Please design the finger piece on a transceiver's wire handle. Technicians find it by feel, swing it forwards and down, then pull on it with up to 12.5 N.

Heights are from the module's underside and x is from the cage stop, negative forwards. The 0.9 mm wire comes in from both sides along one line at x -3.9, z 9.6. Its ends stop 1.5 mm either side of the middle, and it is straight out to 5.2 mm either side. Nothing may rise above z 10.65. Below lies the metal nose, top at z 8.65, with lugs just in front of the grip's place that rise to z 8.95 at x -4.7. The piece should click over these lugs and keep the handle up. It has to be blue, the sign for single-mode fibre, and work from -40 to 85 °C. 300,000 a year.

The piece must flex over metal lugs and stay on two smooth wire ends, so I mould it in blue TPU straight over the wire. There is then no fitting step, and the wire ends are buried.

It is a plain round bar, 2 mm across. That leaves 0.55 mm of plastic round the wire and puts the top at z 10.6, just under the limit. The underside comes to z 8.6, which is 0.35 below the tops of the lugs, so the grip has to squeeze over them each way; that is the click. How hard it clicks has to be felt on samples.

The length is 10.4 mm, exactly the straight part of the wire. The mould then shuts on the wire just where its bends begin, with the parting along the wire's middle.

The part in OpenSCAD (millimetres):

```openscad
// Grip. Moulded over both ends of the wire handle.
//
// The origin is the middle of the grip, which sits at x -3.9, z 9.6 on the module; y runs along the wire.

$fn = 96;

WIRE = 0.9;
GRIP_D = 2;
GRIP_L = 10.4;
WIRE_END_Y = 1.5;

eps = 0.01;

module grip() {
    difference() {
        rotate([90, 0, 0])
            cylinder(d = GRIP_D, h = GRIP_L, center = true);

        for (a = [-90, 90])
            rotate([a, 0, 0])
                translate([0, 0, WIRE_END_Y])
                    cylinder(d = WIRE, h = GRIP_L / 2 - WIRE_END_Y + eps);
    }
}

grip();
```
